Two of these, left and right, cover the roll frame of a drone's camera gimbal; 2,000 a year. Measured from the aircraft's centre (x forward, y outward), 2 mm cross-beams stand underneath at x = -5 and 22, with 8 mm tabs at y = 38 and 62. A bearing plate at y = 77.5 has an 8 mm tab at x = 63 and carries half of a 245 g camera cradle. M3 spacers stand at (15, 26), (-2, 81) and (64, 82.2). On the left only, a servo comes up from below: output at (8.5, 52.1), case 12.2 x 22.8 mm running outward, ear holes 27.8 mm apart. The cradle swings ahead of the front beam out to y = 73, and a fixed hanger needs y below 17.

The cradle takes the room ahead of the beams, so the plate becomes an L: a broad part over the beams and a narrow prong forward to the bearing plate. The prong starts at y = 74, which clears the cradle by 1 mm, and is 12.5 mm wide, enough for the tab slot and the spacer's screw side by side. The inner edge is at y = 20, clear of the hanger.

Only the left side has a servo, but I cut its 12.6 x 23.2 mm window and ear holes in every plate. Being flat, with nothing on either face, the plate serves the right side turned over. One spare then fits both sides, and the empty window saves a little weight.

I rout it from 2 mm phenolic laminate. The tab slots are 8.1 x 2.1 mm and relieved at their corners, so the beams set the plate's position and the screws only clamp it.

The part in CadQuery (millimetres):

```python
"""Frame top. The left top plate; turned over, it is the right one, whose servo window stays empty."""

import math
import cadquery as cq

M2_CLEAR, M3_CLEAR = 2.2, 3.2
SERVO = (22.8, 12.2)
SERVO_AXIS = 6.1
SERVO_MID = SERVO_AXIS - SERVO[0] / 2
EAR_PITCH = 27.8
HORN_R = 14
SHEET = 2
TAB, TAB_PLAY, RELIEF = 8, 0.1, 1.6  # reliefs let the cutter clear a tab's corners
HANGER_X = (-1, 18)
PIVOT_FLANGE_T = 0.6
PIVOT_PROUD = 0.4
BEAM_GAP = PIVOT_FLANGE_T + PIVOT_PROUD
BEAM_X = (HANGER_X[0] - 1.5 * SHEET - BEAM_GAP, HANGER_X[1] + 1.5 * SHEET + BEAM_GAP)  # mid planes
BEAM_TABS = (38, 62)
FRAME_X, FRAME_HALF, FORK_INNER, FORK_END, TOP_INNER = (-8.5, 25.5), 86.5, 74, 71, 20
FRAME_POSTS = ((15, 26), (-2, 81), (64, 82.2))
FORK_Y = 77.5
FORK_TAB_X = 63
CHEEK_Y = 69.5
TILT_HORN_ANGLE = 30
TILT_SERVO_X = 8.5
STOPPER_EYE = 4.2
STOPPER_PLAY = 0.05


def polar(r, angle, side=0):
    c, s = math.cos(math.radians(angle)), math.sin(math.radians(angle))
    return r * c - side * s, r * s + side * c


TILT_ROD_Y = CHEEK_Y - SHEET / 2 - STOPPER_PLAY - STOPPER_EYE
TILT_SERVO_Y = TILT_ROD_Y - polar(HORN_R, TILT_HORN_ANGLE)[0]


def rounded_plate(corners):
    """A plate through corners (x, y, radius)."""
    plate = cq.Workplane("XY").polyline([c[:2] for c in corners]).close().extrude(SHEET)
    for x, y, radius in corners:
        plate = plate.edges(cq.selectors.NearestToPointSelector((x, y, SHEET / 2))).fillet(radius)
    return plate


def holes(places, d):
    return cq.Workplane("XY").pushPoints(places).circle(d / 2).extrude(SHEET)


def mortise(x, y, angle):
    """Slot for a tab, lying along x turned by angle, relieved at its ends."""
    a, b, r = (TAB + TAB_PLAY) / 2, (SHEET + TAB_PLAY) / 2, RELIEF / 2
    return (
        cq.Workplane("XY")
        .moveTo(a, -b)
        .lineTo(a, b)
        .threePointArc((a - r, b + r), (a - RELIEF, b))
        .lineTo(RELIEF - a, b)
        .threePointArc((r - a, b + r), (-a, b))
        .lineTo(-a, -b)
        .threePointArc((r - a, -b - r), (RELIEF - a, -b))
        .lineTo(a - RELIEF, -b)
        .threePointArc((a - r, -b - r), (a, -b))
        .close()
        .extrude(SHEET)
        .rotate((0, 0, 0), (0, 0, 1), angle)
        .translate((x, y, 0))
    )


def servo_window(x, y):
    """Window and ear holes for a servo whose output is at x, y and whose case runs on along +y."""
    window = (
        cq.Workplane("XY")
        .box(SERVO[1] + 0.4, SERVO[0] + 0.4, SHEET, centered=(True, True, False))
        .edges("|Z")
        .fillet(0.9)
    )
    ears = holes([(0, s * EAR_PITCH / 2) for s in (-1, 1)], M2_CLEAR)
    return window.union(ears).translate((x, y - SERVO_MID, 0))


plate = rounded_plate(
    [
        (FRAME_X[0], TOP_INNER, 2),
        (FRAME_X[1], TOP_INNER, 2),
        (FRAME_X[1], FORK_INNER, 3),
        (FORK_END, FORK_INNER, 1),
        (FORK_END, FRAME_HALF, 2),
        (FRAME_X[0], FRAME_HALF, 2),
    ]
)
plate = plate.cut(holes(FRAME_POSTS, M3_CLEAR))
for x in BEAM_X:
    for y in BEAM_TABS:
        plate = plate.cut(mortise(x, y, 90))
plate = plate.cut(mortise(FORK_TAB_X, FORK_Y, 0))
plate = plate.cut(servo_window(TILT_SERVO_X, TILT_SERVO_Y))

result = plate
```
